- Job: join the end of a horizontal arm to the mounting plate of a gripper that hangs below it.
- Datum: the arm's axis, at the end of its tube.
- Arm: tube of 60.3 mm outside and 50.3 mm inside diameter.
- Gripper mounting plate: horizontal, its top face 38 mm below the axis, running from 72 mm on one side to 36 mm on the other. Two gussets stand on it at ±27 mm, against the far side of this part.
- Four air tubes, two of 6 mm and two of 4 mm, leave the arm through this part, in a rubber bush for a 32 mm hole.
- Load: 0.9 kN down, about 20 mm short of the tube's end, and 0.1 kN m of twist about the arm's axis, because the load hangs to one side.
- 30 needed yearly.

The tube's end has to be closed and its load brought down to a flat plate, so one upright plate does both: 10 mm S355, laser-cut and welded to each.

Its top is an arc of 36 mm radius about the arm's axis. That leaves a ledge of nearly 6 mm round the tube for a fillet weld. Straight sides go down to the mounting plate, 38 mm below, and meet it over a width of 72 mm.

That width takes the twist: 0.1 kN m on 10 × 72² / 6 = 8,640 mm³ is 12 MPa. Bending out of its plane is 0.9 kN × (20 + 5) mm = 23 N m, or 19 MPa even without the gussets.

The 32 mm hole sits on the axis, inside the tube's bore, so the bush lines the tubes up with the arm and keeps them off the cut edge.

The model, in CadQuery:

```python
"""Arm tip. The origin is on the arm's axis, 20 mm short of the tube's end, which is at y = -20; the arm points to -y, and z is up."""

import cadquery as cq

ARM_END = -1190
ARM_TIP_R = 36
ARM_TIP_T = 10
ARM_TIP_HOLE = 32
REACH = 1170
ARM_FOOT_T = 8
CROWN_Z = -58
CROWN_T = 12
ARM_FOOT_Z = CROWN_Z + CROWN_T

y = ARM_END + REACH
plate = (
    cq.Workplane("XZ", origin=(0, y, 0))
    .moveTo(-ARM_TIP_R, ARM_FOOT_Z + ARM_FOOT_T)
    .lineTo(ARM_TIP_R, ARM_FOOT_Z + ARM_FOOT_T)
    .lineTo(ARM_TIP_R, 0)
    .threePointArc((0, ARM_TIP_R), (-ARM_TIP_R, 0))
    .close()
    .moveTo(0, 0)
    .circle(ARM_TIP_HOLE / 2)
    .extrude(ARM_TIP_T)
)

result = plate
```
